Lid for a 400 V electrical box in a wet barn cabinet. The box is stainless steel, 500 mm wide, 700 high and 150 deep; the datum is the middle of its back. A foam gasket 2.5 mm thick, stuck to your lid, meets its rim and should be squeezed to 1.6. Pilot holes of 3.8 mm are in its left and right walls at ±250 mm height and 138 mm depth. Cable glands stand on the top wall and reach to 121 mm depth. The main switch's handle, for a standard 22.5 mm hole, sits at -160, 230, with a locking peg of 4 mm 22 mm above it. An M6 earth screw goes at 215, -60. Electricians take the lid off, with no hinge. 1,000 a year.

A shallow tray that slips over the box keeps hose water off the gasket. It is 304 stainless, 1.5 mm, laser-cut, folded and welded at the corners, 504 x 706 mm outside. That leaves 1.5 mm at top and bottom, and 0.5 mm at each side. Folding can put lid and box each out by 0.5 mm. A lid of 503 mm would be 500 mm wide inside, just as the box is outside, and would then jam; the 1 mm of play in all takes up both errors, and the screws draw the rims in.

The rim is 28 mm deep. With the gasket squeezed it ends at 125 mm depth, 4 mm short of the glands, and it still covers the screw line at 138. Four 5.5 mm holes in the side rims take the screws from the side, so none goes through the face.

The face has three holes: 22.5 mm for the handle, 4.5 for its peg and 6.6 for the earth screw, which bonds the lid by a lead, even when it is off. The corners are relieved for folding. Left open, the reliefs, cut with 3 mm holes, would let hose water in at the gasket's level. So all four corners are welded shut after folding and ground smooth, before the gasket goes on; the model shows them as folded.

The part in build123d (millimetres):

```python
"""Box lid. Its corners and their reliefs are welded shut after folding, and are drawn as folded."""

import math
from build123d import *

def level(z):
    """Sketch in x, y; grows toward +z, away from the box's back."""
    return Plane.XY.offset(z)


def across(x):
    """Sketch in y, z; grows toward +x."""
    return Plane.YZ.offset(x)


def rect(u0, u1, v0, v1, r=0):
    corners = [(u0, v0), (u1, v0), (u1, v1), (u0, v1)]
    return [(*corner, r) for corner in corners] if r else corners


def centred(w, h, r=0):
    return rect(-w / 2, w / 2, -h / 2, h / 2, r)


def grid(us, vs):
    return [(u, v) for u in us for v in vs]


def polar(radius, angle):
    return radius * math.cos(math.radians(angle)), radius * math.sin(math.radians(angle))


CLEAR = {3: 3.4, 4: 4.5, 5: 5.5, 6: 6.6, 8: 9, 12: 13}
BUTTON_HOLE = 22.5  # IEC 60947-5-1 push buttons
CORNER_GAP = 0.2
SKIN_T = 1.5
GASKET_GAP = 1.6
BOX_W = 500
BOX_H = 700
BOX_DEPTH = 150
BOX_LID_SCREWS = (-250, 250)
BOX_LID_RIM = 28
BOX_LID_PLAY = 0.5  # at each side, for folding errors of lid and box
EARTH_AT = (215, -60)
SWITCH_AT = (-160, 230)
SWITCH_PEG = 22


def outline(points, closed=True):
    """A wire through points; a corner given as (u, v, radius) is rounded."""
    return rounded([Vector(p[0], p[1]) for p in points], [p[2] if len(p) > 2 else 0 for p in points], closed)


def rounded(corners, radii, closed):
    stops = []
    for k, (corner, radius) in enumerate(zip(corners, radii)):
        if not radius:
            stops.append((corner, None, corner))
            continue
        back, on = (corners[k - 1] - corner).normalized(), (corners[(k + 1) % len(corners)] - corner).normalized()
        half = math.acos(back.dot(on)) / 2
        reach, crown = radius / math.tan(half), radius / math.sin(half) - radius
        stops.append((corner + back * reach, corner + (back + on).normalized() * crown, corner + on * reach))
    edges = []
    for k, (first, crown, last) in enumerate(stops):
        if crown is not None:
            edges.append(Edge.make_three_point_arc(first, crown, last))
        following = stops[(k + 1) % len(stops)][0]
        if (closed or k + 1 < len(stops)) and (following - last).length > 1e-6:
            edges.append(Edge.make_line(last, following))
    return Wire(edges)


def plate(plane, points, thickness, mode=Mode.ADD):
    """An outline on a plane, extruded along its normal."""
    with BuildSketch(plane) as sketch:
        add(Face(outline(points)))
    extrude(sketch.sketch, amount=abs(thickness), dir=plane.z_dir * math.copysign(1, thickness), mode=mode)


def bosses(plane, spots, d, height, mode=Mode.ADD):
    with BuildSketch(plane) as sketch:
        with Locations(*spots):
            Circle(d / 2)
    extrude(sketch.sketch, amount=height, mode=mode)


def holes(plane, spots, d, depth):
    bosses(plane, spots, d, depth, Mode.SUBTRACT)


def bend_radius(t):
    return t if t < 3 else math.ceil(1.25 * t)


def flange(plane, a, b, t, leg, angle=90):
    """A bend up from the edge a-b of a sheet that lies to its left, and the leg on it as (along, up); the leg begins at r + t up."""
    r = bend_radius(t)
    start, end = plane.from_local_coords(a), plane.from_local_coords(b)
    along = (end - start).normalized()
    out = along.cross(plane.z_dir)
    (cos, sin), half = polar(1, angle), math.tan(math.radians(angle / 2))
    section = [(0, 0), ((r + t) * half, 0, r + t), ((r + t) * sin, (r + t) * (1 - cos)), (r * sin, r + t - r * cos), (r * half, t, r), (0, t)]
    plate(Plane(start, out, -along), section, -(end - start).length)
    rise = out * cos + plane.z_dir * sin
    plate(Plane(start + out * (r * sin) + plane.z_dir * (r + t - r * cos) - rise * (r + t), along, along.cross(rise)), leg, t)


def tray(plane, corners, t, heights):
    """A sheet with square flanges and relieved corners: corners counter-clockwise, and the height of the flange after each."""
    r, count = bend_radius(t), len(corners)
    ways = [(Vector(*corners[(k + 1) % count]) - Vector(*corners[k])).normalized() for k in range(count)]
    inset = [Vector(-way.Y, way.X) * ((r + t) * bool(height)) for way, height in zip(ways, heights)]
    base = [tuple(Vector(*corners[k]) + inset[k - 1] + inset[k])[:2] for k in range(count)]
    plate(plane, base, t)
    for k, height in enumerate(heights):
        if height:
            before, after = (bool(heights[i % count]) for i in (k - 1, k + 1))
            a, b = (tuple(Vector(*base[i % count]) + ways[k] * relief)[:2] for i, relief in ((k, t * before), (k + 1, -t * after)))
            lap = r + t - CORNER_GAP
            if before:
                holes(plane, [base[k]], 2 * t, t)
            flange(plane, a, b, t, rect(-lap * before, math.dist(a, b) + lap * after, r + t, height))


BOX_LID_Z = BOX_DEPTH + GASKET_GAP + SKIN_T
BOX_LID_SCREW_Z = BOX_DEPTH - 12

with BuildPart() as piece:
    w = BOX_W + 2 * (SKIN_T + BOX_LID_PLAY)
    tray(level(BOX_LID_Z).reverse(), centred(w, BOX_H + 4 * SKIN_T), SKIN_T, [BOX_LID_RIM] * 4)
    holes(across(-w / 2), grid(BOX_LID_SCREWS, [BOX_LID_SCREW_Z]), CLEAR[5], w)
    holes(level(BOX_LID_Z), [SWITCH_AT], BUTTON_HOLE, -SKIN_T)
    holes(level(BOX_LID_Z), [(SWITCH_AT[0], SWITCH_AT[1] + SWITCH_PEG)], CLEAR[4], -SKIN_T)
    holes(level(BOX_LID_Z), [EARTH_AT], CLEAR[6], -SKIN_T)

result = piece.part
```
